Job: one side of a two-part housing round the motor mount at the end of a drone's arm. It keeps crop and spray off the mount and wiring, and on the two rear arms it also holds a rubber-necked spray lance.

All positions are from the point where the motor's axis crosses the arm's; x outward, z up. This part fills the +y side and meets its partner at y = 0.

- Mount: flat seats at y = 25, tapped M4 at (x, z) = (-48, 0) and (6, 5).
- Arm tube: 40 mm. Speed controller: 54 mm wide, from z = -26 down to -58, entering from inboard below the tube and ending at x = -46. Under it, two 7 mm bosses at (x, y) = (-55, ±14) reach down to z = -62.
- Lance neck: 32 mm, pointing down at x = 10. Its two ears, 5 mm thick, lie on y = 0 at (-14, -55) and (34, -49), with 5.6 mm holes.
- The motor's bell, 109 mm across, turns above z = 39.
- Cooling air must get in on every arm.
- Rain, chemicals, knocks; 80,000 a year.

Knocks and chemicals call for a tough shell, and 80,000 a year for a moulded one. I use PA6-GF30 with a 2 mm wall, drawn sideways, away from the joint. On the slope from the top rim out to the nose, a room that simply followed the outline would leave only 1.1 mm at the rim and 1.8 mm at the foot. So the room's nose lies further in there, by 1.8 mm at the rim and 0.5 mm at the foot, and the slope keeps at least 2 mm. Just below it the nose is 2.5 mm thick. The partner's slope needs the same, so that the walls meet at the joint. The slope under the nose is still only about 1.5 mm thick near its top, and so is the low sill under the controller's opening. Both must be thickened inward to 2 mm before the mould is cut, and the partner's too.

The boat shape runs from 68 mm inboard to 87 mm outboard. It is open at the top and ends at z = 35, 4 mm under the turning bell. Two wells lead the M4 screws down to 3 mm floors on the mount's seats, so the mount carries the guard and the joint needn't.

Three tapping screws enter from this half and draw the partner up. Two of them pass through short 5.6 mm spigots that fit the lance's ears, so the same screws hold the lance. The round opening below admits air on the front arms. At the rear the neck nearly fills it, so cooling there is to be tested.

The square openings at the inboard end lean 4°, because the mould's halves shut on each other there. Inside corners of the shell have radii of about 1 mm, those at the screws' seats 0.4 to 0.5 mm. The spigots' feet and the corners of the controller's opening are still sharp, and a knock could start a crack there. They need radii of 0.5 mm before the mould is cut.

The part in CadQuery (millimetres):

```python
"""Motor guard A."""

import math
import cadquery as cq


def tan(degrees):
    return math.tan(math.radians(degrees))


DRAFT, SHUT_OFF = 1.5, 4  # of walls, and of notches, where a mould's halves shut on each other
ROOT_R, RIB_ROOT_R = 1.2, 0.8  # inside corners of mouldings, between walls and at ribs and bosses
RIGHT = (1, 0, 0)
FORE = (0, 1, 0)
TUBE_D = 40
GUARD_SCREWS, GUARD_SEAT = [(-48, 0), (6, 5)], 25  # (x, z), and y of their seats on the mount
GUARD_WALL, JOIN_SEAT = 2, 4.5
LANCE_X, LANCE_NECK_D = 10, 32
LANCE_EARS, LANCE_EAR_T = [(LANCE_X - 24, -55), (LANCE_X + 24, -49)], 2.5
GUARD_JOIN_SCREWS = [*LANCE_EARS, (72, -8)]
GUARD_ROWS = [(35, 0, -64, 22, 53, 55, 20, 0, 0.2, 1.3), (14, 0, -68, 31, 60, 87, 14, 0, -0.4, 1),
              (-40, 9, -68, 31, 59, 87, 14, 0, 0.5, 1), (-68, 0, -66, 29, 33, 36, 12, DRAFT, 1, 0.6)]
# The room's nose lies further in at the top, so that the slope out to the nose keeps the whole wall
GUARD_ROOM_ROWS = [(35, 0, -64, 22, 53, 53.2, 21, 0, 0.2, 1.3), (14, 0, -68, 31, 60, 86.5, 14.4, 0, -0.4, 1), *GUARD_ROWS[2:]]
GUARD_BLEND = 0.06  # inside, a crease is rounded over this share of the way to the next rows
ESC_HALF = 27


def corners_of(points):
    """For each (x, y[, radius]): its place, the ways to its two neighbours, and its radius."""
    spots = [cq.Vector(p[0], p[1]) for p in points]
    return [(c, (spots[k - 1] - c).normalized(), (spots[(k + 1) % len(spots)] - c).normalized(), p[2] if len(p) > 2 else 0)
            for k, (c, p) in enumerate(zip(spots, points))]


def sketch(points, plane="XY"):
    """A polygon with rounded corners."""
    rounds = []
    for c, back, on, radius in corners_of(points):
        half = math.acos(max(-1, back.dot(on))) / 2
        reach = radius / math.tan(half)
        middle = c + (back + on).normalized() * (radius / math.sin(half) - radius) if radius else None
        rounds.append((c + back * reach, middle, c + on * reach))
    outline = cq.Workplane(plane).moveTo(rounds[-1][2].x, rounds[-1][2].y)
    for start, middle, end in rounds:
        outline = outline.lineTo(start.x, start.y)
        if middle is not None:
            outline = outline.threePointArc((middle.x, middle.y), (end.x, end.y))
    return outline.close()


def inset(points, amount):
    """The same polygon with every side moved inward."""
    turn = math.copysign(1, sum(a[0] * b[1] - a[1] * b[0] for a, b in zip(points, [*points[1:], points[0]])))
    moved = []
    for c, back, on, radius in corners_of(points):
        sine = on.cross(back).z * turn
        spot = c + (back + on) * (amount / sine)
        moved.append((spot.x, spot.y, radius and max(radius - math.copysign(1, sine) * amount, 0.3)))
    return moved


def turned(profile, spots):
    """Revolves a profile of (radius, y) about an axis along y at each (x, z)."""
    one = sketch(profile).revolve(360, (0, 0, 0), (0, 1, 0)).val()
    return cq.Workplane().newObject([one.moved(cq.Location((x, 0, z))) for x, z in spots])


def boss(d, y0, y1, spots, draft=DRAFT):
    """Round bosses, d across at y0 and narrowing toward y1."""
    return turned([(0, y0), (d / 2, y0), (d / 2 - abs(y1 - y0) * tan(draft), y1), (0, y1)], spots)


TAPPING_CLEAR = 3.3


def guard_plan(back, back_half, half, nose, nose_half):
    return [(back - 0.7, -12), (nose + 0.7, -12), (nose, nose_half, 9), (0.42 * half, half, 0.75 * half), (-0.45 * half, half, 0.8 * half), (back, back_half, 7)]


def guard_section(row, wall):
    z, slope, *sizes, lean, lift, share = row
    plan = [(x * math.hypot(1, tan(slope)), *rest) for x, *rest in guard_plan(*sizes)]
    level = cq.Plane((0, 0, z + lift * wall), (1, 0, tan(slope)), (-tan(slope), -tan(lean), 1))
    return sketch(inset(plan, share * wall), level).val()


def guard_body(wall):
    """The +y half of the boat-shaped guard, and a little past its middle; with wall, so far under its skin."""
    return cq.Workplane(obj=cq.Solid.makeLoft([guard_section(row, wall) for row in GUARD_ROWS], True))


def guard_room():
    """The room inside, with its creases and its floor's edge rounded."""

    def toward(k, other, share):
        return guard_section([a + (b - a) * share for a, b in zip(GUARD_ROOM_ROWS[k], other)], GUARD_WALL)

    start, lofts = guard_section(GUARD_ROOM_ROWS[0], GUARD_WALL), []
    for k, (upper, lower) in enumerate(zip(GUARD_ROOM_ROWS, GUARD_ROOM_ROWS[2:]), 1):
        middle = [(a + b) / 2 for a, b in zip(upper, lower)]
        bend = [toward(k, upper, GUARD_BLEND), toward(k, middle, GUARD_BLEND / 2), toward(k, lower, GUARD_BLEND)]
        lofts += [cq.Solid.makeLoft([start, bend[0]], True), cq.Solid.makeLoft(bend)]
        start = bend[-1]
    lowest = cq.Solid.makeLoft([start, guard_section(GUARD_ROOM_ROWS[-1], GUARD_WALL)], True)
    room = cq.Workplane(obj=lowest.fuse(*lofts).clean())
    return room.faces("<Z").edges("not <Y").fillet(ROOT_R)


GUARD_SIDE = cq.Plane((0, 0, 0), RIGHT, FORE)  # x along the arm, y down


def leave_bosses(room, d, foot, draft, spots):
    """Takes screw bosses out of the room, and rounds their roots at its wall."""

    def on_root(p, x, z):
        radius = d / 2 + (p.y - foot) * tan(draft)
        return p.y > foot + 1 and abs(math.hypot(p.x - x, p.z - z) - radius) < 0.01

    def is_root(edge):
        ends = edge.startPoint(), edge.endPoint()
        return any(all(on_root(p, x, z) for p in ends) for x, z in spots)

    return room.cut(boss(d, foot, 70, spots, -draft)).edges().filter(is_root).fillet(RIB_ROOT_R)


def head_wells(d, seat, radius, draft, spots):
    """Wells that widen outward from a screw's seat, whose corner is as round as the head allows."""
    return turned([(0, seat), (d / 2, seat, radius), (d / 2 + (70 - seat) * tan(draft), 70), (0, 70)], spots)


def guard_openings():
    tube = cq.Workplane("YZ", origin=(-80, 0, 0)).circle((TUBE_D + 1) / 2).extrude(22)
    # the controller's end
    controller = cq.Workplane(GUARD_SIDE).moveTo(-80, 23.5).rect(23.5, 38, centered=False).extrude(ESC_HALF + 0.6, taper=SHUT_OFF)
    notch = cq.Workplane(GUARD_SIDE).moveTo(-80, 15).rect(22, 12, centered=False).extrude(8, taper=SHUT_OFF)
    # takes the lance at the rear, and lets cooling air in
    lance = cq.Workplane("XY", origin=(LANCE_X, 0, -75)).circle((LANCE_NECK_D + 0.6) / 2).extrude(13)
    return tube.union(controller).union(notch).union(lance)


def guard_half():
    """A shell with screw wells; the joining screws enter from this half."""
    room = leave_bosses(guard_room(), 12, GUARD_SEAT, 1, GUARD_SCREWS)
    for spot, foot in zip(GUARD_JOIN_SCREWS, (LANCE_EAR_T, LANCE_EAR_T, 0)):
        room = leave_bosses(room, 10, foot, 0.7, [spot])
    return (
        guard_body(0)
        .cut(room)
        .union(boss(5.6, LANCE_EAR_T, 0, LANCE_EARS, 2))  # spigots through the lance's ears
        .cut(cq.Workplane().box(300, 40, 300).translate((0, -20, 0)))
        .cut(head_wells(8.2, GUARD_SEAT + 3, 0.5, 1, GUARD_SCREWS))
        .cut(boss(4.5, GUARD_SEAT, GUARD_SEAT + 3, GUARD_SCREWS, 0))
        # For tapping screws that draw two half shells together
        .cut(head_wells(6.4, JOIN_SEAT, 0.4, 0.7, GUARD_JOIN_SCREWS))
        .cut(boss(TAPPING_CLEAR, 0, JOIN_SEAT, GUARD_JOIN_SCREWS, 0))
        .cut(guard_openings())
    )


result = guard_half()
```
